Two lithium cells keep the robot's encoder counts alive while the power is off. They lie on the inside of a service hatch in the fixed base, and this part holds them there. We need 400 a year.

Take the hatch's inner face as datum height, and the midpoint between the cells as centre. Each cell is 14.5 mm in diameter and 50.5 mm long; they lie side by side and touch. Two M3 threaded spacers stand 20.5 mm either side of the centre, across the cells, with their ends 6 mm above the hatch. A foam pad, 44 x 26 x 3 mm, goes on top of the cells and should be squeezed to about 2 mm.

One lead leaves each end of the pair, 10 mm off the centre line and 7 mm above the hatch. A circuit board begins 25.5 mm from the centre on one spacer side. The cells must not slide out endways. The box is dry, with light vibration.

The part has to press lightly on two round cells and reach down to spacers beside them, so it is a folded hat. I cut it from 0.8 mm 304 stainless, which needs no coating, and bend it on ordinary tools with a 0.8 mm inside radius.

The crown's underside lies 16.5 mm above the hatch: 14.5 mm of cell and 2 mm of squeezed foam. Two legs, 24 mm wide, come down to feet that rest on the spacers. The legs stand 29.6 mm apart inside, against 29 mm of cells. The feet end 24.4 mm from the centre, 1.1 mm short of the board, and have 3.4 mm holes.

A tab at each end stops the cells from sliding, with about 1.35 mm of play at either end. The tabs are only 14 mm wide and end 8.7 mm above the hatch, so the leads pass beside and below them.

The tabs reach within 1.5 mm of each cell's axis, where its terminal is, so a cell that slides could touch bare steel and short through the clamp. I therefore have each tab deburred and, before the clamp is fitted, wrapped round its lower edge and up to the bend, inside and out, with 0.2 mm glass-cloth insulating tape. The tape is 18 mm wide, and the 2 mm that stands out at either side is pressed together, so that the tab's side edges are covered too. It takes 0.2 mm of the 1.55 mm that the steel alone would leave at either end.

CAD program (FreeCAD, mm):

```python
"""Cell clamp, drawn upside down: z = 0 is the crown's outer face, 17.3 mm above the hatch, and z runs toward the hatch; x runs along the cells."""

import math
import FreeCAD as App
import Part
from FreeCAD import Vector

CLEARANCE = {3: 3.4, 4: 4.5, 5: 5.5, 6: 6.6, 8: 9, 10: 11}

BOX_T = 2
STANDOFF = (4.2, 8)
CELL = (14.5, 50.5)
CELL_CLAMP_T = 0.8
CELL_CLAMP_SCREWS = [(0, -20.5), (0, 20.5)]
CELL_PAD_GAP = 2


def bend(y, z, r, start, end):
    """Start, middle and end of an arc about (y, z) in the YZ plane."""
    angles = [math.radians(a) for a in (start, (start + end) / 2, end)]
    return [Vector(0, y + r * math.cos(a), z + r * math.sin(a)) for a in angles]


def strip(outline, width):
    """Folded strip, centred on x = 0, from the bends and corners of its section."""
    edges = []
    for piece, following in zip(outline, outline[1:] + outline[:1]):
        if len(piece) == 3:
            edges.append(Part.Arc(*piece).toShape())
        edges.append(Part.makeLine(piece[-1], following[0]))
    face = Part.Face(Part.Wire(edges))
    face.translate(Vector(-width / 2, 0, 0))
    return face.extrude(Vector(width, 0, 0))


def cell_clamp_tray():
    """A hat whose foam pad presses both cells on the hatch; two tabs keep them in."""
    t, drop = CELL_CLAMP_T, CELL[0] + CELL_PAD_GAP + BOX_T - STANDOFF[1]
    crown = 2 * CELL[0] - 1
    length = CELL[1] + 1.5
    floor = Part.makeBox(length, crown, t, Vector(-length / 2, -crown / 2, 0))

    y = crown / 2
    foot = y + 3 * t  # where the flange's flat starts
    leg = strip([
        bend(y, 2 * t, 2 * t, -90, 0),
        bend(foot, drop - t, t, 180, 90),
        [Vector(0, foot + 8, drop)],
        [Vector(0, foot + 8, drop + t)],
        bend(foot, drop - t, 2 * t, 90, 180),
        bend(y, 2 * t, t, 0, -90),
    ], length - 28)

    # wrapped in insulating tape before fitting, as they reach the cells' terminals
    y = length / 2
    tab = strip([
        bend(y, 2 * t, 2 * t, -90, 0),
        [Vector(0, y + 2 * t, 2 * t + 7)],
        [Vector(0, y + t, 2 * t + 7)],
        bend(y, 2 * t, t, 0, -90),
    ], crown - 14)

    origin, up = Vector(0, 0, 0), Vector(0, 0, 1)
    tray = floor.multiFuse([
        leg,
        leg.rotated(origin, up, 180),
        tab.rotated(origin, up, -90),
        tab.rotated(origin, up, 90),
    ]).removeSplitter()
    for x, y in CELL_CLAMP_SCREWS:
        tray = tray.cut(Part.makeCylinder(CLEARANCE[3] / 2, t + 2, Vector(x, y, drop - 1)))
    return tray


result = cell_clamp_tray()
Part.show(result)
```
